Two upright plates hold and guard the tilting camera in a quadcopter's nose. Lengths in mm run forward from the nose screws, heights from the lower deck's top.

- The decks are held 25 apart by standoffs; the upper is 2.5 thick and its tip lies 9.4 forward.
- Lower deck: a through slot from 6.42 to 11.38, 2.5 deep. Upper deck: pockets 1.2 deep from -3.025 to 2.825 and from -29.3 to -25.1. All are 2.55 wide, a width that is adjusted to each batch of sheet.
- Cable ties pass under the upper deck, just over the plate, between -8 and -22.
- The camera is 19 high and reaches 8 behind its pivot. It is held by M2 screws at the pivot and 5.8 from it, straight above when level, and tilts up from 0 to 60 degrees.
- An action camera above presses with 13 N at full thrust. Crashes come nose first.
- 2,000 a year.

The 2.55 mm slots call for 2.5 mm sheet. Phenolic laminate is routed rough and then finished, as height and tabs are fits. The body is 25.04 mm high, so the nose screws clamp it between the decks. Its shoulders bear, since the tabs are shorter than their slots are deep. The foot tab is a 0.04 mm press along its slot. Small dog-bones at the tab roots let the shoulders seat.

The camera's rear corner sweeps √(8² + 9.5²) = 12.4 mm, so the pivot stands 12.5 mm up. An arc slot of 5.8 mm radius and 62 degrees sweep covers the tilt, and its screw locks it.

Ahead of the upper deck the plate rises to 27.5 mm and runs 14.9 mm beyond the pivot, rounded at the top, to take the blow before a lens whose rim stays nearer the pivot than that, as tilting swings the rim forward. A lens 14 mm across may thus reach √(14.9² − 7²) = 13.15 mm from the pivot. Behind, it slims to a rail, with a 2 mm relief for the cable ties.

The model, in FreeCAD:

```python
"""Side plate.

x runs aft, with the nose screws at x = -72; y is the height above the lower deck's top.
"""

import math

import FreeCAD as App
import Part
from FreeCAD import Vector

PLATE_T = 2.5
INSIDE_R = 0.9  # smallest inside corner of the plate, but for the tabs' dog-bones
M2_CLEAR = 2.2
LONG_POST = 25
SIDE_PINCH = 0.04  # taller than the standoffs, so that the nose screws clamp it between the decks
SIDE_H = LONG_POST + SIDE_PINCH
CAMERA_PIVOT = (-81.5, 12.5)
TILT_SLOT_R, TILT_SLOT_FROM, TILT_SLOT_SWEEP = 5.8, 28, 62
FORK_Y = -81.4
SIDE_GUARD = [(FORK_Y - 0.2, LONG_POST + PLATE_T, 0.3), (-96.4, LONG_POST + PLATE_T, 14.3), (-96.4, 12, 0.6), (-86.4, 6.4, 2.5)]
SIDE_BACK = [(-75.6, 0, 0.3), (-74.4, 10, 6), (-71.6, 16.9, 3), (-47.6, 18.8, 1.5), (-43, 23, 1.5)]
TIE_RELIEF = (-64.8, -49.8, 2)  # from, to, depth: cable ties pass under the upper deck
FOOT_TAB = (-83.4, -78.4, -0.04)  # from, to, and the play along its slot: a light press
TOP_TABS = [(-74.8, -69, 0.05), (-46.6, -43, 0.6)]  # the rear one only guides sideways
FOOT_TAB_H = 2.3
TOP_TAB_H = 1.1
TAB_RELIEF_R = 0.7  # dog-bones at the tabs' roots
RELIEF_INSET = 0.6  # dog-bone at the step for the upper deck's tip
LEAD_IN = 0.3


def outline(corners):
    """A face with rounded corners."""
    points = [Vector(x, y, 0) for x, y, _ in corners]
    starts, ends, arcs = [], [], []
    for i, (_, _, radius) in enumerate(corners):
        corner = points[i]
        if radius == 0:
            starts.append(corner)
            ends.append(corner)
            arcs.append(None)
            continue
        back = (points[i - 1] - corner).normalize()
        ahead = (points[(i + 1) % len(points)] - corner).normalize()
        half = back.getAngle(ahead) / 2
        setback = radius / math.tan(half)
        start = corner + back * setback
        end = corner + ahead * setback
        middle = corner + (back + ahead).normalize() * (radius / math.sin(half) - radius)
        starts.append(start)
        ends.append(end)
        arcs.append(Part.Arc(start, middle, end).toShape())
    edges = []
    for i, arc in enumerate(arcs):
        edges.append(Part.LineSegment(ends[i - 1], starts[i]).toShape())
        if arc:
            edges.append(arc)
    return Part.Face(Part.Wire(edges))


def tab(start, end, root, tip):
    """A tab from the height root to the height tip, with a lead-in at its tip."""
    shoulder = tip - LEAD_IN if tip > root else tip + LEAD_IN
    points = [(start, root), (end, root), (end, shoulder), (end - LEAD_IN, tip),
              (start + LEAD_IN, tip), (start, shoulder), (start, root)]
    wire = Part.makePolygon([Vector(x, y, 0) for x, y in points])
    return Part.Face(wire).extrude(Vector(0, 0, PLATE_T))


def polar(radius, angle):
    a = math.radians(angle)
    return Vector(radius * math.cos(a), radius * math.sin(a), 0)


def tilt_slot():
    """The arc slot around the camera's pivot, with round ends."""
    pivot = Vector(*CAMERA_PIVOT, 0)
    first, last = TILT_SLOT_FROM, TILT_SLOT_FROM + TILT_SLOT_SWEEP
    middle = (first + last) / 2
    r = M2_CLEAR / 2
    inner, outer = TILT_SLOT_R - r, TILT_SLOT_R + r
    inner_first, inner_last = pivot + polar(inner, first), pivot + polar(inner, last)
    outer_first, outer_last = pivot + polar(outer, first), pivot + polar(outer, last)
    first_tip = pivot + polar(TILT_SLOT_R, first) + polar(r, first - 90)
    last_tip = pivot + polar(TILT_SLOT_R, last) + polar(r, last + 90)
    wire = Part.Wire([
        Part.Arc(outer_first, pivot + polar(outer, middle), outer_last).toShape(),
        Part.Arc(outer_last, last_tip, inner_last).toShape(),
        Part.Arc(inner_last, pivot + polar(inner, middle), inner_first).toShape(),
        Part.Arc(inner_first, first_tip, outer_first).toShape(),
    ])
    return Part.Face(wire).extrude(Vector(0, 0, PLATE_T))


def side_plate():
    tie_from, tie_to, tie_depth = TIE_RELIEF
    top = [(TOP_TABS[1][1], SIDE_H, 0), (tie_to, SIDE_H, 0.3), (tie_to, SIDE_H - tie_depth, 1),
           (tie_from, SIDE_H - tie_depth, 1), (tie_from, SIDE_H, 0.3), (SIDE_GUARD[0][0], SIDE_H, 0)]
    roots = [(FOOT_TAB[0] - TAB_RELIEF_R, 0), (FOOT_TAB[1] + TAB_RELIEF_R, 0), (TOP_TABS[0][0] - TAB_RELIEF_R, SIDE_H),
             (TOP_TABS[0][1] + TAB_RELIEF_R, SIDE_H), (TOP_TABS[1][0] - TAB_RELIEF_R, SIDE_H)]
    plate = outline([*SIDE_GUARD, (SIDE_GUARD[-1][0], 0, 0.3), *SIDE_BACK, *top]).extrude(Vector(0, 0, PLATE_T))

    # the dog-bones go first, so that each tab's root just fills the edge left between them
    cuts = [Part.makeCylinder(TAB_RELIEF_R, PLATE_T, Vector(x, y, 0)) for x, y in roots]
    cuts.append(Part.makeCylinder(INSIDE_R, PLATE_T, Vector(SIDE_GUARD[0][0] + RELIEF_INSET, SIDE_H + RELIEF_INSET, 0)))
    cuts.append(tilt_slot())
    cuts.append(Part.makeCylinder(M2_CLEAR / 2, PLATE_T, Vector(*CAMERA_PIVOT, 0)))
    for c in cuts:
        plate = plate.cut(c)

    tabs = [tab(FOOT_TAB[0], FOOT_TAB[1], 0, -FOOT_TAB_H)]
    for start, end, _ in TOP_TABS:
        tabs.append(tab(start, end, SIDE_H, SIDE_H + TOP_TAB_H))
    return plate.multiFuse(tabs).removeSplitter()


result = side_plate()
Part.show(result)
```
